This is the user's side of a small electronics head: it closes the top and lets plug, switch and lamp through. Positions are x, y from the central axis; heights from the housing's upper edge.

- Housing: 64 mm square with slightly bowed sides, M3 threads on a 54 mm square.
- Nine-way D-sub plug at (0, 21), shell 17.7 x 9.1 mm, the wide side of its D towards +y. Beside it, at x = ±12.5, stand 4.6 mm posts with hexagon feet 5.5 mm across corners. The plate goes on after them.
- Slide switch at (-21.5, 8.8), bezel 7.8 x 14.2 mm, top at 1.2 mm. It should end flush.
- Lamp of 3 mm at (23.7, 14.5).
- A 2 mm probe must reach a pad below (-21.5, 22.5) once, before that opening is covered.
- A soft pad, 16 x 9 mm at (0, -22), presses from below and brings heat.
- No 2.5 mm wire may enter.
- 2,000 a year.

All the work is in the outline and the openings, so a flat laser-cut sheet is enough. 5052-H32 aluminium carries the pad's heat to the housing. The sheet is 1.21 mm thick, which brings the switch's bezel flush.

The outline is 0.3 mm inside the housing on each side, so small errors do not make it overhang. Four 3.4 mm holes take the M3 screws.

The posts' holes are 5.8 mm, because the plate has to drop over their 5.5 mm feet. Between these holes and the plug's opening only about 0.5 mm of metal would remain, so a slot joins all three. The gap left there, between shell and post, is about 1.7 mm at its widest and still stops a 2.5 mm wire.

The plug and the switch have 0.4 mm all round, the lamp 0.3 mm. A 2.4 mm hole admits the probe and is small enough to cover with an adhesive dot.

The part in FreeCAD (millimetres):

```python
"""Top plate."""

import math

import FreeCAD as App
import Part
from FreeCAD import Vector

M3_CLEAR = 3.4
PLATE_T = 1.21
BOW = 270  # the sides are arcs about centres this far beyond the axis
CORNER_R = 3
PLATE_HALF, SCREW_PITCH = 31.7, 54
PLUG_Y = 21
JACK_PITCH = 25
JACK_HOLE = 5.8
SHELL_W = 16.9
SHELL_D = 8.3
SHELL_R = 2.6
SHELL_T = 0.4
SWITCH_AT = (-21.5, 8.8)
WINDOW = (8.6, 15)
LED_AT, LED_HOLE = (23.7, 14.5), 3.6
DOT_AT = (SWITCH_AT[0], 22.5)
PROBE_HOLE = 2.4  # over the controller's calibration pad
CORNERS = [(i * SCREW_PITCH / 2, j * SCREW_PITCH / 2) for i, j in ((1, 1), (-1, 1), (-1, -1), (1, -1))]

Z = Vector(0, 0, 1)


def round_corners(solid, radius):
    """Fillet the upright edges of a plate-thick solid."""
    return solid.makeFillet(radius, [e for e in solid.Edges if e.BoundBox.ZLength > PLATE_T / 2])


def bowed_square(half):
    """A square with bowed sides and round corners."""
    c = (math.sqrt(2 * (BOW + half) ** 2 - BOW**2) - BOW) / 2  # where two arcs meet
    corners = [Vector(c, -c, 0), Vector(c, c, 0), Vector(-c, c, 0), Vector(-c, -c, 0)]
    middles = [Vector(half, 0, 0), Vector(0, half, 0), Vector(-half, 0, 0), Vector(0, -half, 0)]
    sides = [Part.Arc(corners[i], middles[i], corners[(i + 1) % 4]).toShape() for i in range(4)]
    return round_corners(Part.Face(Part.Wire(sides)).extrude(Z * PLATE_T), CORNER_R)


def d_shape(grow):
    """The inside of the DE-9 shell, grown all round."""
    slope = math.radians(80)
    y = SHELL_D / 2 + grow
    middle = (SHELL_W + 1) / 2 - SHELL_D / 2 / math.tan(slope) + grow / math.sin(slope)
    top = middle + y / math.tan(slope)
    bottom = middle - y / math.tan(slope)
    outline = Part.makePolygon([
        Vector(-bottom, -y, 0),
        Vector(bottom, -y, 0),
        Vector(top, y, 0),
        Vector(-top, y, 0),
        Vector(-bottom, -y, 0),
    ])
    return round_corners(Part.Face(outline).extrude(Z * PLATE_T), SHELL_R + grow)


def hole(at, diameter):
    return Part.makeCylinder(diameter / 2, PLATE_T, Vector(at[0], at[1], 0))


plate = bowed_square(PLATE_HALF)

jack = hole((-JACK_PITCH / 2, 0), JACK_HOLE)
slot = Part.makeBox(JACK_PITCH, JACK_HOLE / 2, PLATE_T, Vector(-JACK_PITCH / 2, -JACK_HOLE / 4, 0))
plug = d_shape(SHELL_T + 0.4).multiFuse([slot, jack, jack.rotated(Vector(0, 0, 0), Z, 180)])
plug = plug.removeSplitter().translated(Vector(0, PLUG_Y, 0))

window = Part.makeBox(
    WINDOW[0], WINDOW[1], PLATE_T,
    Vector(SWITCH_AT[0] - WINDOW[0] / 2, SWITCH_AT[1] - WINDOW[1] / 2, 0),
)
window = round_corners(window, 0.3)

openings = [hole(at, M3_CLEAR) for at in CORNERS]
openings += [plug, window, hole(LED_AT, LED_HOLE), hole(DOT_AT, PROBE_HOLE)]

result = plate.cut(openings).removeSplitter()
Part.show(result)
```
